- Job: earthed shell of a 5 kV vacuum feedthrough. It takes an SHV cable plug and passes the plug's pull into a chamber flange.
- Datum: the jack's mouth; all sizes in mm.
- Plug (MIL-STD-348): barrel 9.60 to 9.70; two opposed studs 1.90 to 2.06 thick, 10.97 to 11.07 across, far side at 5.18 to 5.28; groove root 8.79 to 9.04; entry bore 8.33 to 8.46; contact bore 8.10 to 8.15 down to 11.
- Ceramic stem: 6.4 across, with a 6.57 centring land from 11.5 to 13.0.
- Sealing tube: 7.26 outside, 6.6 inside, its end standing at 21.5. It is sealed with silver-copper filler in a vacuum furnace at 820 °C.
- Flange: 12.7 hole, welded from the vacuum side without remelting that filler (780 °C).
- Pull: 100 N per stud in service, 220 N at proof.
- -150 to 450 °C, high vacuum; 2,000 a year.

The furnace anneals whatever goes through it, so the studs set the material. At proof each bends at 220 × 0.685 / 0.785 = 192 MPa. 316LN still yields near 280 MPa, where 304 would be close to its limit. The corner at the stud's foot may yield slightly, and the standard leaves hardly any room to thicken it.

The body is turned from bar with a collar, from which the studs and the 1.5 mm radius groove are milled.

- A 6.6 mm bore centres the ceramic's land; behind it the passage opens to 6.7 mm.
- The tube stands in a 7.3 mm socket, 2.3 mm deep, with 0.02 mm of gap all round. A 0.5 mm chamfer holds the filler ring and leads the tube in.
- The weld end is 12.65 mm across. An 11 mm counterbore, 3 mm deep, leaves a 0.825 mm lip that fuses with little heat and keeps the filler 3 mm back from the weld.

The part in build123d (millimetres):

```python
"""Body. Bayonet barrel, two opposed studs and weld body in one piece."""

from build123d import *

BARREL_D = 9.65
STUD_D, STUD_SPAN, STUD_AT = 2.0, 11.02, 4.23
GROOVE_D, GROOVE_R = 8.9, 1.5  # within 8.79 to 9.04 at the general tolerance
ENTRY_D, ENTRY_L = 8.4, 3.0
GROUND_D, GROUND_L, LEAD_IN = 8.12, 11.0, 0.5  # bore for the plug's outer contact
BODY_D, BARREL_L, BODY_L = 12.65, 12.9, 26.8
RELIEF_D, RELIEF_L = 11.0, 3.0  # leaves the weld lip
SOCKET_D, SOCKET_L = 7.3, 2.3  # braze seat of the sleeve
SOCKET_CHAMFER = 0.5  # centres the filler ring and leads the sleeve in
PASSAGE_D, PASSAGE_L = 6.7, 12.8  # clears the insulator, from the vacuum end
BORE_D = 6.6  # centres the insulator, in body and sleeve
CORNER_R = 0.2  # turned inside corners
FLOOR_AT = BODY_L - RELIEF_L
UP = (Align.CENTER, Align.CENTER, Align.MIN)


def rim(part, d, z):
    """The circular edge of diameter d at height z."""
    circles = part.edges().filter_by(GeomType.CIRCLE)
    return [e for e in circles if abs(2 * e.radius - d) + abs(e.arc_center.Z - z) < 1e-4]


passage_z = BODY_L - PASSAGE_L
with BuildPart() as body:
    Cylinder(BARREL_D / 2, BARREL_L, align=UP)
    with Locations((0, 0, STUD_AT)):
        Torus(GROOVE_D / 2 + GROOVE_R, GROOVE_R, mode=Mode.SUBTRACT)
        Cylinder(STUD_D / 2, BODY_D, rotation=(0, 90, 0))
    Cylinder(STUD_SPAN / 2, BARREL_L, rotation=(0, 0, 90), align=UP, mode=Mode.INTERSECT)
    with Locations((0, 0, BARREL_L)):
        Cylinder(BODY_D / 2, BODY_L - BARREL_L, align=UP)
    with BuildSketch(Plane.XZ):
        Polygon((0, 0), (ENTRY_D / 2, 0), (ENTRY_D / 2, ENTRY_L), (GROUND_D / 2, ENTRY_L + LEAD_IN),
                (GROUND_D / 2, GROUND_L), (BORE_D / 2, GROUND_L), (BORE_D / 2, passage_z - LEAD_IN),
                (PASSAGE_D / 2, passage_z), (PASSAGE_D / 2, BODY_L), (0, BODY_L), align=None)
    revolve(axis=Axis.Z, mode=Mode.SUBTRACT)
    with Locations((0, 0, BODY_L)):
        CounterBoreHole(SOCKET_D / 2, RELIEF_D / 2, RELIEF_L, RELIEF_L + SOCKET_L)
    chamfer(rim(body, SOCKET_D, FLOOR_AT), SOCKET_CHAMFER)
    fillet(rim(body, GROUND_D, GROUND_L) + rim(body, RELIEF_D, FLOOR_AT), CORNER_R)

result = body.part
```
